- Main frame of a tracked pool robot. Datum: floor, midway between the axles; x left, y aft, z up; mm.
- Four wheel bushings: bore 30.15 at the foot, narrowing by 0.6° per side, length 44.8, inner ends at x ±137, axes at y ±157.5, z 89. Each has two 3.4 keys, 37 apart.
- Motor box: 6 mm dowels at x ±42, y 104.5; screws at x ±78, y 80 and 144.
- Pinion bushes, 24.8 across: y 104.5, z 89.
- Brush, radius 48.5: axis y −203.5, z 48, in 18 mm bushes. Idlers, bore 15.25: y −178.3, z 51.6.
- Handle screws: (±40, −228.9, 105.5), leaning 30° aft.
- Shell and nose close round the axles at radii 77 and 82, 2.5 thick.
- Inlet 160 x 30 at y −83.
- Side screws, 3.5 mm, at (y, z) on each side: shell (−177.3, 143.5), (−100, 153), (0, 153), (100, 153), (214.6, 99.1); nose (−207.7, 118), (−214.9, 80.9).
- Side panels: 11 mm posts at (y, z) (±36, 76), (0, 33), (40, 138); clips at y ±68, z 89. Side infrared pods: y −45, z 128.5, ears seated at x ±180.7, screws 33 apart.
- Bottom cover: screws at (x, y) (±90, −134), (±86, 27), (±110, 150). Ballast: M4 screws at x ±116, y −53 and 37. Brush support: screws at (±12, −170, 101).
- Basket: duct 166.6 x 44.6 inside, centred at y −86.5; underside of its door at z 30.4.
- On the back wall, near y 211: M16 charging socket at x 94, z 91; drain flap's plugs at x −30, 0 and 30, z 71.
- Loads: 250 N lift on the handle; 110 N track pull, 35 outside each side wall.
- Chlorinated water inside and out.
- 30,000 a year.

Nearly everything locates on this piece, so I make it one injection moulding in ABS, which stands pool water and is shaded by the skins. Its core forms the inside. Axle stubs and bosses point sideways, so a slide forms each side wall. A third slide, at the tail, forms the drain and the other holes in the back wall.

The floor is 3.5 mm and the sides are about 3 mm. The wheel stubs are hollow, 30 mm across with walls of about 3 mm at the root, and have a cross of ribs inside. A track pull of 110 N at 35 mm gives 3.9 N m, or about 2.4 MPa at the root. The side wall would tilt before the stub breaks, so ribs 13.5 mm high run over and under the rear stub, and further ribs stand behind the wall.

The brush arch has a radius of 50 mm, 1.5 mm clear of the fins. Two ramps rise from it to the handle's screws and take 125 N each. Their holes are slots, so that they can be drawn straight down although the screws lean.

CAD program (FreeCAD, mm):

```python
"""Chassis tub."""

import math
import FreeCAD as App
import Part
from FreeCAD import Vector


def tan(degrees):
    return math.tan(math.radians(degrees))


def polar(r, degrees, centre=(0, 0)):
    return centre[0] + r * math.cos(math.radians(degrees)), centre[1] + r * math.sin(math.radians(degrees))


def plane(at, z_dir, x_dir):
    """The placement that brings the XY plane to a point, with its normal along z_dir."""
    return App.Placement(Vector(at), App.Rotation(x_dir, z_dir.cross(x_dir), z_dir, "ZXY"))


WALL = 2.5
DRAFT, SHUT_OFF = 0.6, 3  # the second where the halves of a mould shut on each other
AXLE_Y, AXLE_Z = 157.5, 89
X, Y, Z = Vector(1, 0, 0), Vector(0, 1, 0), Vector(0, 0, 1)
HULL_X = 151
DECK_R, RAIL_R = 77, 82  # about the axles
DECK_Z = AXLE_Z + DECK_R
NOSE_SEAM, TAIL_END, LEG_END = 46, 29, 58  # degrees from level, about the axles
SHELL_TILT = 30
SHELL_DRAW = Y * math.sin(math.radians(SHELL_TILT)) + Z * math.cos(math.radians(SHELL_TILT))
LEDGE_Z = DECK_Z - WALL
HANDLE_REAR = (-168, 165)
HANDLE_FOOT = (40, 23, 82)
HANDLE_FEET = [plane((0, *HANDLE_REAR), -SHELL_DRAW, X).multVec(Vector(s * HANDLE_FOOT[0], *HANDLE_FOOT[1:])) for s in (-1, 1)]
SCREW_R = 58  # about the axles, so that a driver reaches these screws through the wheels' windows
SHELL_SCREWS = [polar(SCREW_R, 110, (-AXLE_Y, AXLE_Z)), (-100, 153), (0, 153), (100, 153), polar(SCREW_R, 10, (AXLE_Y, AXLE_Z))]
NOSE_SCREWS = [polar(SCREW_R, a, (-AXLE_Y, AXLE_Z)) for a in (150, 188)]
MOUTH_X, MOUTH_Z = 133, 88
CHARGE_X = 94
CHARGE_Z = 91
SMALL, MEDIUM, LARGE = (2.9, 2.3, 3.3, 6), (3.5, 2.75, 3.9, 7.5), (4.2, 3.3, 4.6, 8.5)
SIDE_X, RIM_X = 137, 146
FLOOR_Z, FLOOR_T = 18, 3.5
BELLY_SCREWS = [(s * x, y) for s in (-1, 1) for x, y in ((90, -134), (86, 27), (110, 150))]
ARCH_R, ARCH_T, TAIL_R = 50, 3, 71
BACK_Y, BACK_TOP = 211, 152
BACK_EDGE = [(135, 38), (135, 140.7), (110, 140.7), (55, 147), (8, 149.5)]  # half the back wall, whose top follows the shell
INLET_Y, INLET_W, INLET_L, THROAT_Z = -83, 160, 30, 38
DRAIN_W, DRAIN_Z = 95, (47, 63)
DRAIN_PLUGS, DRAIN_PLUG_Z = (-30, 0, 30), 71
BALLAST_AT, BALLAST_HOLES = (116, -8), 90  # brings the weight under the centre of buoyancy
DOOR_RESTS = (-75, -30, 30, 75)
RIB_X, RIB_TOP, AXLE_RIBS = 121, 150, (-171, -139, 144, 171)
STUB_RIB, STUB_RIB_Z = [(80, 6), (105, 13.5), (192, 13.5), (210, 8), (227, 8)], 23  # y and height; over and under the rear axle
RAMP_W, RAMP_L = 23, 36  # the room for screw and driver under each of the handle's feet
LEAD_D, LEAD_SLOT, LEAD_X = 4.5, -78, 127.5
GROMMET = (20, 15, 1.5, 25, 2)  # hole, bore, wall, flange, its thickness
STUB_D, STUB_L, STUB_BOSS = 30, 45, 29
BUSH_LUGS = 37
RIM_Z = (16, 53.8)
DRIVE_M = 2
RING_TEETH = 66
PINION_TEETH = 13
BRUSH_M, SUN_TEETH, IDLER_TEETH, BRUSH_TEETH = 1.5, 40, 17, 17
MOTOR_Y = AXLE_Y - DRIVE_M * (RING_TEETH - PINION_TEETH) / 2
PINION_NECK = 20
NECK_BUSH = (-2, 14.5)
GEAR_Z = (1.3, 14.8)
IDLER_PIN = 15
JOURNAL_D = 16
BRUSH_Y = -203.5
BRUSH_Z = 48
SUPPORT_Y, SUPPORT_Z, SUPPORT_SCREWS = -170, 101, 24
PANEL_X = 194
PANEL_T = 3
SIDE_EYE = (-45, 128.5)
PANEL_POSTS, PANEL_HOOK_Y, POST_D = [(-36, 76), (36, 76), (0, 33), (40, 138)], 68, 11
POD_EARS = 33
POD_EAR_Z = 8
SIDE_POD_X = PANEL_X - PANEL_T - 0.3
BASKET_Z = (33, LEDGE_Z - 0.3 - WALL)
DUCT_W = 171
DUCT_L = 49
DUCT_Y = -86.5
DOWEL_X = 42
DOWEL_D = 6
BOX_FEET = [(x, y) for x in (-78, 78) for y in (80, 144)]


def beyond(at, way, gap=0.0):
    """All that lies on the side of a plane to which its normal points."""
    box = Part.makeBox(1400, 1400, 700, Vector(-700, -700, gap))
    box.Placement = App.Placement(Vector(at), App.Rotation(Z, way))
    return box


def pin(at, way, d, length, draft=DRAFT):
    """A round hole or peg, d across where it starts, that narrows on its way."""
    if draft:
        return Part.makeCone(d / 2, d / 2 - length * tan(draft), length, Vector(at), way)
    return Part.makeCylinder(d / 2, length, Vector(at), way)


def boss(top, way, d, length):
    """A boss, d across at its top, that widens on its way to the wall."""
    return pin(top, way, d, length, -DRAFT)


def ring(r, corners, z):
    """A wire that runs around the corners, r away from them, at a height."""
    sweep = 360 / len(corners)
    arcs = [Part.makeCircle(r, Vector(x, y, z), Z, 90 + (i - 1) * sweep, 90 + i * sweep) for i, (x, y) in enumerate(corners)]
    edges = []
    for arc, following in zip(arcs, arcs[1:] + arcs[:1]):
        edges += [arc, Part.makeLine(arc.Vertexes[-1].Point, following.Vertexes[0].Point)]
    return Part.Wire(edges)


def slab(at, way, w, h, length, r=0.0, draft=DRAFT, across=X):
    """A rib, pad or pocket of w by h where it starts, that narrows on its way, or widens with a negative draft."""
    if draft < 0:
        more = length * tan(-draft)
        return slab(Vector(at) + way * length, -way, w + 2 * more, h + 2 * more, length, r and r + more, -draft, across)
    less = length * tan(draft)
    if r:
        x, y = w / 2 - r, h / 2 - r
        corners = [(x, y), (-x, y), (-x, -y), (x, -y)]
        pad = Part.makeLoft([ring(r, corners, 0), ring(r - less, corners, length)], True, True)
    else:
        x, y = w / 2, h / 2
        pad = Part.makeWedge(-x, 0, -y, less - y, less - x, x, length, y, y - less, x - less).rotated(Vector(), X, 90)
    return pad.transformed(plane(at, way, across).toMatrix())


def outline(points):
    return Part.Face(Part.makePolygon([Vector(*p) for p in (*points, points[0])]))


def both_sides(half):
    return [*half, *[(-x, y) for x, y in half[::-1]]]


def nose_drum(wall):
    return pin((-HULL_X, -AXLE_Y, AXLE_Z), X, 2 * (RAIL_R - wall), 2 * HULL_X, 0)


def idler_place():
    reach, span = BRUSH_M * (SUN_TEETH + IDLER_TEETH) / 2, BRUSH_M * (IDLER_TEETH + BRUSH_TEETH) / 2
    apart, toward = math.hypot(BRUSH_Y + AXLE_Y, BRUSH_Z - AXLE_Z), math.atan2(BRUSH_Z - AXLE_Z, BRUSH_Y + AXLE_Y)
    return polar(reach, math.degrees(toward + math.acos((apart ** 2 + reach ** 2 - span ** 2) / (2 * apart * reach))), (-AXLE_Y, AXLE_Z))


def side_body(inset, length, draft=DRAFT):
    """The tub's side, which lies under shell and nose, from x = 0 on; it narrows on its way."""
    front, rear = (-AXLE_Y, AXLE_Z), (AXLE_Y, AXLE_Z)
    under_deck, under_nose = DECK_R - WALL - 0.2 - inset, RAIL_R - WALL - 0.2 - inset
    end_r = under_deck - length * tan(draft)

    def outside(p, q):
        """What lies to the right of the line from p to q, which leans inwards."""
        out = Vector(0, q[0] - p[0], q[1] - p[1]).normalize().cross(X)
        return beyond((0, *p), out * math.cos(math.radians(draft)) + X * math.sin(math.radians(draft)))

    # Between the axles, and round them
    section = outline([(x, -AXLE_Y, AXLE_Z + z) for x, z in ((0, -under_deck), (0, under_deck), (length, end_r), (length, -end_r))])
    half = outline([(x, -AXLE_Y, AXLE_Z + z) for x, z in ((0, 0), (0, under_deck), (length, end_r), (length, 0))])
    front_end = half.revolve(Vector(0, *front), X, 180)
    rear_end = half.translated(Y * 2 * AXLE_Y).revolve(Vector(0, *rear), -X, 180)
    # The nose stands out from under the deck's seam
    seam = polar(under_deck, 180 - NOSE_SEAM + inset, front), polar(under_nose, 184 - NOSE_SEAM + inset, front)
    nose = pin((0, *front), X, 2 * under_nose, length, draft).cut(outside(*seam))
    body = section.extrude(Y * 2 * AXLE_Y).fuse([front_end, rear_end, nose])
    # Floor
    leg, corner = polar(under_nose, 184 + LEG_END, front), (-AXLE_Y - 20, FLOOR_Z + inset)
    return body.cut([outside(leg, corner), outside(corner, (AXLE_Y, FLOOR_Z + inset))]).removeSplitter()


def tub_wedge(x0, z0, x1, z1):
    return outline([(x, -300, z) for x, z in both_sides([(x0, z0), (x1, z1)])]).extrude(Y * 600)


def side_arc(centre, r, start, end):
    return Part.Arc(*[Vector(-SIDE_X, *polar(r, a, centre)) for a in (start, (start + end) / 2, end)]).toShape()


def side_lines(*points):
    return Part.makePolygon([Vector(-SIDE_X, *p) for p in points]).Edges


def tub_room():
    """The tub's inside, over floor, brush arch and tail."""
    rear, brush, top = (AXLE_Y, AXLE_Z), (BRUSH_Y, BRUSH_Z), 200
    low = math.degrees(math.asin((AXLE_Z - FLOOR_Z - FLOOR_T) / TAIL_R))
    tail = [polar(TAIL_R, a, rear) for a in (-low, -TAIL_END - 2)]
    arch = [polar(ARCH_R + ARCH_T, a, brush) for a in (1, 117)]  # ends in a shelf that meets the nose
    profile = Part.Wire([
        side_arc(rear, TAIL_R, -low, -TAIL_END - 2),
        *side_lines(tail[1], (280, tail[1][1]), (280, top), (-280, top), (-280, arch[1][1]), arch[1]),
        side_arc(brush, ARCH_R + ARCH_T, 1, 117),
        *side_lines(arch[0], (arch[0][0] + 0.5, FLOOR_Z + FLOOR_T), tail[0]),
    ])
    room = Part.Face(profile).extrude(X * 2 * SIDE_X)
    return room.common(tub_wedge(MOUTH_X + 0.2, FLOOR_Z, MOUTH_X + 0.2 + (top - FLOOR_Z) * tan(DRAFT), top))


def tub_mouth():
    """The brush's room under the arch."""
    brush = (BRUSH_Y, BRUSH_Z)
    arch = [polar(ARCH_R, a, brush) for a in (1, 124)]
    lip = polar(ARCH_R + ARCH_T, 122, brush)
    profile = Part.Wire([
        side_arc(brush, ARCH_R, 1, 124),
        *side_lines(arch[1], lip, (-280, lip[1]), (-280, -30), (arch[0][0] + 1.2, -30), arch[0]),
    ])
    mouth = Part.Face(profile).extrude(X * 2 * SIDE_X)
    return mouth.common(tub_wedge(MOUTH_X + 0.8, -30, MOUTH_X + 0.8 - 130 * tan(DRAFT), 100))


def neck(z):
    """The diameter of the drive pinion's neck at a height."""
    return PINION_NECK + 2 * z * tan(DRAFT)


def neck_seat(z):
    """And that of its bush's seat in the tub."""
    return neck(z) + 4.5


def stub_rib(z):
    """Keeps the rear stub square against the track's pull, and falls away under the shell's lug"""
    (y0, _), (y1, _) = STUB_RIB[0], STUB_RIB[-1]
    profile = outline([(SIDE_X + high, y, 0) for y, high in [(y0, -1), *STUB_RIB, (y1, -1)]])
    return slab((SIDE_X - 0.5, (y0 + y1) / 2, z), X, y1 - y0, 2.2, RIM_Z[0], across=Y).common(profile.extrude(Z * DECK_Z))


def tub_side():
    """The left side wall, with its rim, axle stubs and bosses."""
    def at(spot, height):
        return Vector(SIDE_X + height, *spot)

    rim, inner = RIM_X - SIDE_X, MOUTH_X - 1
    axles, idler = [(-AXLE_Y, AXLE_Z), (AXLE_Y, AXLE_Z)], idler_place()
    screws, pinion, pin_end = SHELL_SCREWS + NOSE_SCREWS, (MOTOR_Y, AXLE_Z), GEAR_Z[1] + 0.3
    pod, pod_seat = [(SIDE_EYE[0], SIDE_EYE[1] + s * POD_EARS / 2) for s in (-1, 1)], SIDE_POD_X - POD_EAR_Z - 2 - SIDE_X
    side = side_body(0, RIM_X - 0.3 - inner).translated(X * inner)
    pocket = side_body(2.2, rim).mirror(Vector(), X).translated(X * RIM_X)
    side = side.cut(pocket)
    ribs = [((y, (FLOOR_Z + LEDGE_Z) / 2), 2, LEDGE_Z - FLOOR_Z - 2.5) for y in (-100, 0, 80)] + [((0, z), 196, 2) for z in (50, 112)]
    parts = [slab(at(p, -0.5), X, w, h, rim - 2, across=Y) for p, w, h in ribs]
    parts += [stub_rib(AXLE_Z + s * STUB_RIB_Z) for s in (-1, 1)]
    parts += [pin(at(p, 0), X, STUB_D, STUB_L) for p in axles]
    side = side.fuse(parts).removeSplitter()
    side = side.cut([pin(at(p, STUB_L), -X, STUB_D - 5.4, STUB_L) for p in axles])
    parts = [slab(at(p, 0), X, w, h, STUB_BOSS - 2, across=Y) for p in axles for w, h in ((STUB_D - 3, 2), (2, STUB_D - 3))]
    parts += [boss(at(p, STUB_BOSS), -X, LARGE[3], STUB_BOSS) for p in axles]
    parts += [boss(at(p, rim), -X, MEDIUM[3], rim) for p in screws]
    parts += [boss(at(p, rim - 0.3), -X, POST_D + 4.4, rim) for p in PANEL_POSTS]
    parts += [boss(at(pinion, NECK_BUSH[1]), -X, neck_seat(NECK_BUSH[1]) + 5, NECK_BUSH[1])]
    parts += [pin(at(idler, 0), X, IDLER_PIN, pin_end), pin(at(idler, 0), X, IDLER_PIN + 5, GEAR_Z[0] - 0.2)]
    side = side.fuse(parts).removeSplitter()
    side = side.cut(pin(at(idler, pin_end), -X, IDLER_PIN - 4.2, pin_end - 1).cut(boss(at(idler, pin_end), -X, MEDIUM[3] - 1, pin_end)))
    side = side.fuse([boss(at(p, pod_seat), -X, SMALL[3], pod_seat) for p in pod]).removeSplitter()  # posts of the side's infrared pod
    holes = [pin(at(p, STUB_BOSS), -X, LARGE[1], STUB_BOSS, 0.5) for p in axles] + [pin(at(p, rim), -X, MEDIUM[1], 15, 0.5) for p in screws]
    holes += [pin(at(p, rim), -X, POST_D + 0.4, rim) for p in PANEL_POSTS] + [pin(at(idler, pin_end), -X, MEDIUM[1], 14, 0.5)] + [pin(at(p, pod_seat), -X, SMALL[1], 12, 0.5) for p in pod]
    holes += [pin(at(pinion, NECK_BUSH[1]), -X, neck_seat(NECK_BUSH[1]), 21), pin(at((BRUSH_Y, BRUSH_Z), 0), -X, JOURNAL_D + 2, 6, 0)]
    holes += [pin(at(SIDE_EYE, 0), -X, GROMMET[0], 6, 0), pin(at(SIDE_EYE, 0), -X, GROMMET[3] + 0.4, SIDE_X - inner_side(SIDE_EYE[1]) - GROMMET[2], 0)]
    holes += [pin(at((y, AXLE_Z + s * BUSH_LUGS / 2), 0), -X, 3.8, 6) for y, _ in axles for s in (-1, 1)]
    holes += [slab(at((s * (PANEL_HOOK_Y - 1.6), AXLE_Z), 0), -X, 3.4, 14, 6, across=Y) for s in (-1, 1)]
    return side.cut(holes)


def back_wall():
    """Shuts the drain's room off from the pump."""
    edge = outline([(x, 0, z) for x, z in both_sides(BACK_EDGE)])
    return slab((0, BACK_Y - 1.7, BACK_TOP), -Z, 2 * SIDE_X, 1.5, BACK_TOP - 20, draft=-0.5).common(edge.extrude(Y * 300))


def back_holes():
    drains = [slab((x, BACK_Y + 1, sum(DRAIN_Z) / 2), -Y, 24, DRAIN_Z[1] - DRAIN_Z[0], 5, 3) for x in (-27, 0, 27)]
    return drains + [pin((x, BACK_Y + 1, DRAIN_PLUG_Z), -Y, 4, 5, 0) for x in DRAIN_PLUGS] + [pin((CHARGE_X, BACK_Y + 1, CHARGE_Z), -Y, 16.2, 5, 0)]


def drain_notch():
    return slab((0, BACK_Y + 15, 57), -Z, DRAIN_W + 1, 30, 32, draft=SHUT_OFF)


def ramp(at, wall):
    """Rises from the arch to the nose, and takes a foot of the handle's pocket; with a wall, the room under it"""
    body = slab((at.x, at.y + 4, MOUTH_Z), Z, RAMP_W + 2 * (ARCH_T - wall), RAMP_L, 30, draft=SHUT_OFF)
    return body.cut(beyond(at, SHELL_DRAW, -wall))


def ramp_hole(at):
    """Takes the handle's screw aslant, and is drawn straight down."""
    top, more = plane(at, SHELL_DRAW, X.cross(SHELL_DRAW)), ARCH_T * tan(SHELL_TILT + 1)
    slots = [ring(wide / 2, [(0, 0), (-long, 0)], -deep) for deep, long, wide in ((0, 0.1, LARGE[2]), (ARCH_T, 0.1 + more, LARGE[2] + 0.1))]
    return Part.makeLoft(slots, True, True).transformed(top.toMatrix())


def throat():
    return slab((0, INLET_Y, FLOOR_Z), Z, INLET_W + 0.4, INLET_L + 0.4, FLOOR_T, 3.5)


def make_chassis_tub():
    floor, inner = FLOOR_Z + FLOOR_T, MOUTH_X - 1
    room, mouth = tub_room(), tub_mouth()
    side = tub_side()
    tub = side_body(0, 2 * inner, 0).translated(X * -inner)
    tub = tub.fuse([side, side.mirror(Vector(), X)]).removeSplitter()
    tub = tub.cut([room, mouth])
    # Ramps for the handle's feet
    tub = tub.fuse([ramp(p, 0).cut(mouth).common(nose_drum(WALL + 0.2)) for p in HANDLE_FEET]).removeSplitter()
    tub = tub.cut([hollow for p in HANDLE_FEET for hollow in (ramp(p, ARCH_T), ramp_hole(p))])
    # Back wall with the drain and the charging socket's hole
    tub = tub.fuse(back_wall()).removeSplitter()
    tub = tub.cut(drain_notch())
    tub = tub.cut(back_holes())
    # Ribs behind the axle stubs, and one on each side with a slot that grips the leads
    wide = SIDE_X - 0.5 - RIB_X
    tub = tub.fuse([slab((s * (RIB_X + wide / 2), y, RIB_TOP), -Z, wide, 1.6, RIB_TOP - floor, draft=-0.5).common(room) for s in (-1, 1) for y in (*AXLE_RIBS, LEAD_SLOT)]).removeSplitter()
    tub = tub.cut([slab((s * LEAD_X, LEAD_SLOT, RIB_TOP), -Z, LEAD_D - 0.1, 6, 2.6 * LEAD_D) for s in (-1, 1)])
    # Floor ribs, and the inlet's collar, which enters the basket's duct with 0.35 to spare
    ribs = [slab((s * 95, 47, floor), Z, 2.2, 215, 7) for s in (-1, 1)] + [slab((s * 32, -17, floor), Z, 2.2, 88, 7) for s in (-1, 1)] + [slab((0, y, floor), Z, w, 2.2, 6) for y, w in ((5, 190), (-143, 2 * RIB_X - 10))]
    ribs += [slab((x, DUCT_Y - DUCT_L / 2 - 4.5, floor), Z, 2.4, 10, BASKET_Z[0] - WALL - 0.3 - floor) for x in DOOR_RESTS]  # hold the basket's door shut against the suction
    collar = slab((0, DUCT_Y, floor), Z, DUCT_W - 4.9, DUCT_L - 4.9, THROAT_Z - floor, 4).common(slab((0, DUCT_Y, floor), Z, DUCT_W + 4.5, DUCT_L + 4.5, THROAT_Z - floor, 8.7, 19))
    collar = collar.cut(slab((0, DUCT_Y, floor), Z, DUCT_W - 9.8, DUCT_L - 9.8, THROAT_Z - floor, 1.6, -DRAFT))
    bosses = [boss((x, y, FLOOR_Z + 14), -Z, MEDIUM[3], 14 - FLOOR_T) for x, y in BELLY_SCREWS]
    tub = tub.fuse(ribs + [collar] + bosses).removeSplitter()
    tub = tub.cut([throat(), *[pin((x, y, FLOOR_Z), Z, MEDIUM[1], 12, 0.5) for x, y in BELLY_SCREWS]])
    # Seat of the brush support
    spots = [Vector(s * SUPPORT_SCREWS / 2, SUPPORT_Y, SUPPORT_Z) for s in (-1, 1)]
    tub = tub.fuse([boss(p, -Z, MEDIUM[3], 18).common(room) for p in spots]).removeSplitter()
    tub = tub.cut([pin(p, -Z, MEDIUM[1], 12, 0.5) for p in spots] + [slab((0, BRUSH_Y + 15, SUPPORT_Z), -Z, 4.6, 53, 30)])
    holes = [pin((x, y, FLOOR_Z), Z, MEDIUM[2], FLOOR_T, 0) for x, y in BOX_FEET]
    # a hole and a slot locate the motor box
    holes += [pin((DOWEL_X, MOTOR_Y, FLOOR_Z), Z, DOWEL_D + 0.08, FLOOR_T, 0)]
    holes += [Part.Face(ring(DOWEL_D / 2 + 0.04, [(-DOWEL_X + 0.5, MOTOR_Y), (-DOWEL_X - 0.5, MOTOR_Y)], FLOOR_Z)).extrude(Z * FLOOR_T)]
    holes += [pin((s * BALLAST_AT[0], BALLAST_AT[1] + t * BALLAST_HOLES / 2, FLOOR_Z), Z, LARGE[2], FLOOR_T, 0) for s in (-1, 1) for t in (-1, 1)]
    return tub.cut(holes).removeSplitter()


def inner_side(z):
    """Where the inside of the tub's side wall lies at a height."""
    return MOUTH_X + 0.2 + (z - FLOOR_Z) * tan(DRAFT)


result = make_chassis_tub()
Part.show(result)
```
